- Status light round a robot's waist. This piece covers the front half of the ring, and the same piece turned round covers the rear: 2,400 a year.
- Datum: underside of a steel plate, 400 x 426 mm with R55 corners and 3.04 mm thick; origin at its centre.
- The plate has M3 threads at (±190, -50) and (±136, -204) for this half.
- An LED strip, 10 mm high and 2 mm thick, is stuck inside the band from 5 to 15 mm above the datum. Its light must spread evenly.
- A white collar hangs above, with its lower rim at 18 mm and an inside of 410 x 436 mm, R60, at that rim; its walls lean in by 3° going up. Liquid running down it must drip clear of the joint.
- A laser scanner looks out below; keep everything above -8 mm.
- Knocks, disinfectant mist.

Light has to pass and knocks must not crack it, so the material is opal polycarbonate, moulded 3.2 mm thick in the wall. Its weak spot is the mist: disinfectants with quaternary ammonium, amines or strong alkali can craze polycarbonate that is under stress. The screws therefore get 7 mm washers and only 0.25 N m, and a moulded sample, screwed down like that, has yet to be tried in the robot's own disinfectant.

The half ring measures 409 mm across at its rim and stands 24 mm high. It starts 3 mm below the plate and ends at 21 mm, so its rim reaches 3 mm up inside the collar. The play is 0.65 mm at the collar's lower rim and 0.44 mm at the band's, since the collar leans in. Run-off leaves the collar outside the joint.

A flange turns inward at the bottom, nearly 22 mm wide from the outer face and 3 mm thick. It lies under the plate and takes four screws through 3.8 mm holes, whose play allows for plastic and steel growing differently. The inner wall stands clear above the plate as a flat seat for the LED strip. With an ordinary strip this seat does not give even light: the LEDs have only the 3.2 mm wall to spread in, so at 60 a metre, 17 mm apart, they show as dots, and a strip stuck on by its back shines inward. So the strip's designer is asked for a continuous (COB) one of the same 10 x 2 mm, with LEDs at most 3 mm apart: that is less than the wall's thickness, so their light runs together. It is bonded to the wall by its lit side with clear neutral-cure silicone of the alkoxy kind. That side is silicone, on which other adhesives do not hold, and some of them craze polycarbonate.

The walls have 1° draft and the lower outer edge a 3 mm radius. Each half stops 0.25 mm short of the middle, which leaves a 0.5 mm joint. One tool serves both halves.

The part in build123d (millimetres):

```python
"""Light band. Half of the ring; its rim lies on z = 0."""

import math
from build123d import *

def tan(degrees):
    return math.tan(math.radians(degrees))


WALL = 3
MOULD_DRAFT = 1
WIDE = {3: 3.8, 4: 5.2}  # clearance holes where a formed or moulded piece meets sheet
COLLAR_SIZE = (416, 442, 63)
BAND_H = 24
BAND_WALL = 3.2  # a continuous LED strip is bonded to its inside by the lit side
BAND_FLANGE = 22
BAND_SPLIT = 0.25
BAND_PLAY = 0.6  # the band's rim stands inside the collar, so that run-off drips clear
BAND_SCREWS = [(190, -50), (-190, -50), (136, -204), (-136, -204)]


def grown(outline, by):
    return outline[0] + 2 * by, outline[1] + 2 * by, outline[2] + by


def tub_body(outline, depth, edge, inset=0, above=0):
    """The drafted body of a moulded tub whose rim lies on z = 0. With inset it is the room inside, which reaches on above the rim."""
    with BuildPart() as body:
        with BuildSketch(Plane.XY.offset(above)):
            RectangleRounded(*grown(outline, above * tan(MOULD_DRAFT) - inset))
        extrude(amount=above + depth, dir=(0, 0, -1), taper=MOULD_DRAFT)
        fillet(body.edges().group_by(Axis.Z)[0], edge)
    return body.part


BAND_OUTLINE = grown(COLLAR_SIZE, -WALL - BAND_PLAY)


def band_room(above=1):
    return tub_body(BAND_OUTLINE, BAND_H - WALL, 0.5, BAND_WALL, above)


with BuildPart() as band:
    add(tub_body(BAND_OUTLINE, BAND_H, 3))
    add(band_room(), mode=Mode.SUBTRACT)
    with BuildSketch():
        RectangleRounded(*grown(BAND_OUTLINE, -BAND_FLANGE))
        with Locations(*BAND_SCREWS):
            Circle(WIDE[3] / 2)
    extrude(amount=-BAND_H, mode=Mode.SUBTRACT)
    split(bisect_by=Plane.XZ.offset(BAND_SPLIT))

result = band.part
```
